- Carries torque from a robot joint's gear to the next link: 107 N m peak, about 175 N m in a brake stop.
- Datum: the link's end face, z = 0, z toward the gear.
- Link: 82 mm recess, 2 mm deep, with twelve M3 threads on a 76 circle from 0° and a 3 mm dowel at radius 32.5, 0°. Behind it a pocket at least 44 across.
- Bearing: turning inner ring, 50 outside, seated at z = 5; fixed outer ring, 70 outside, from z = 6.5.
- Gear hub: eight M5 screws on a 24 circle from 0°, tips at z = −4.5, and two 3 mm dowels on a 28 circle from 22.5°.
- Fixed housing: 82.4 bore up to z = 8.2, then 76. Its rubber seal rubs at z = 1.7 to 3.7.
- Centre: a tube, 13.56 outside.
- Cable anchor: two M2 screws on a 26 circle, at −22.5° and 157.5°.
- 3,000 a year.

All the torque enters on a 24 mm circle and leaves on a 76 mm one, so the inner threads work hardest. I turn the flange from 7075-T6 for their sake. A 36 mm boss runs 3 mm into the link's pocket and gives the M5 screws 9.5 mm of thread.

At 12.4 kN each and friction of 0.15, they hold 8 × 12,400 × 0.15 × 0.012 = 179 N m. The twelve M3, at 2,650 N, hold 181 N m. Both only just exceed the brake stop.

The M3 screws stand outside the bearing, where a driver can reach them. The rim ends at z = 4.5, so their 3 mm heads stay under the housing's shoulder at 8.2. It is 81.93 mm across: it centres in the link, and its outside is also the seal's track. Hard anodising lets it bear the rubbing. A 1 mm deep recess centres the bearing.

The model, in FreeCAD:

```python
"""Large output flange."""

import FreeCAD as App
import Part
from FreeCAD import Vector

FIT = 0.02
PILOT = 0.07
LEAD_IN = 0.3
EDGE = 0.5
PITCH = {2: 0.4, 2.5: 0.45, 3: 0.5, 4: 0.7, 5: 0.8, 6: 1}
TAP_DRILL = {2: 1.6, 2.5: 2.05, 3: 2.5, 4: 3.3, 5: 4.2, 6: 5}
CLEARANCE = {2: 2.4, 2.5: 2.9, 3: 3.4, 4: 4.5, 5: 5.5, 6: 6.6}
CHIP_ROOM = 2  # pitches of drilled hole under a blind thread
RECESS = 2
DOWEL_D = 3
FLANGE_M = 3
FLANGE_RIM = 4.5
BEARING_RECESS = 1
TUBE_STEP = 0.4
HUB_DOWEL_DEPTH = 4.5
ANCHOR_CIRCLE = 26
ANCHOR_M = 2
ANCHOR_THREAD = 5.2

joint_d = 88
flange_d, flange_circle = joint_d - 6, joint_d - 12
face_circle, flange_screws = 65, 12
flange_t, boss_d, boss_h, tube_d = 6, 36, 3, 14
inner_d = 50
hub_circle, hub_screws, hub_m, dowel_circle = 24, 8, 5, 28
bearing_z = flange_t - BEARING_RECESS
tube_end_d = tube_d - TUBE_STEP

X = Vector(1, 0, 0)
Z = Vector(0, 0, 1)


def section(*corners):
    """A half section through the axis, from its corners (diameter, height)."""
    points = [Vector(d / 2, 0, z) for d, z in corners]
    return Part.Face(Part.makePolygon(points + points[:1]))


def disc(d, z0, z1):
    return Part.makeCylinder(d / 2, abs(z1 - z0), Vector(0, 0, min(z0, z1)))


def tapped(m, z, depth):
    """A blind thread from height z downward, with chip room under it."""
    thread = disc(m, z, z - depth)
    drill = disc(TAP_DRILL[m], z, z - depth - CHIP_ROOM * PITCH[m])
    return thread.fuse(drill)


def ring_of(d, count, start=0):
    """Places on a bolt circle."""
    return [App.Placement(Vector(), App.Rotation(Z, start + 360 * k / count))
            * App.Placement(Vector(d / 2, 0, 0), App.Rotation()) for k in range(count)]


def at(places, shape):
    """A copy of the shape at each place."""
    return [shape.transformed(place.toMatrix()) for place in places]


outside, step, boss, mouth = flange_d - PILOT, inner_d + 8, -RECESS - boss_h, tube_end_d + 2

# The boss of an output flange: z points out of it, and y lies between two hub screws.
FLIP = App.Placement(Vector(), App.Rotation(X, 180))
anchor_face = App.Placement(Vector(0, 0, boss), App.Rotation(Z, 90 - 180 / hub_screws)) * FLIP
ANCHOR_RING = ring_of(ANCHOR_CIRCLE, 2, 90)

# The chamfers of the rims are part of the section
profile = section(
    (mouth + 2 * LEAD_IN, boss), (boss_d - 2 * LEAD_IN, boss), (boss_d, boss + LEAD_IN), (boss_d, -RECESS),
    (outside - 2 * LEAD_IN, -RECESS), (outside, -RECESS + LEAD_IN),
    (outside, FLANGE_RIM - EDGE), (outside - 2 * EDGE, FLANGE_RIM),
    (step, FLANGE_RIM), (step, flange_t),
    (inner_d + 2 * LEAD_IN, flange_t), (inner_d, flange_t - LEAD_IN), (inner_d, bearing_z),
    (tube_end_d, bearing_z), (tube_end_d, -RECESS), (mouth, -RECESS), (mouth, boss + LEAD_IN))
part = profile.revolve(Vector(), Z, 360)

holes = at(ring_of(flange_circle, flange_screws), disc(CLEARANCE[FLANGE_M], -RECESS, FLANGE_RIM))
holes += at(ring_of(face_circle, 1), disc(DOWEL_D + FIT, -RECESS, FLANGE_RIM))
holes += at(ring_of(hub_circle, hub_screws), disc(hub_m, boss, bearing_z))
holes += at(ring_of(dowel_circle, 2, 180 / hub_screws),
            disc(DOWEL_D - FIT, bearing_z, bearing_z - HUB_DOWEL_DEPTH - 1))
holes += at([anchor_face * place for place in ANCHOR_RING], tapped(ANCHOR_M, 0, ANCHOR_THREAD))

result = part.cut(holes).removeSplitter()
Part.show(result)
```
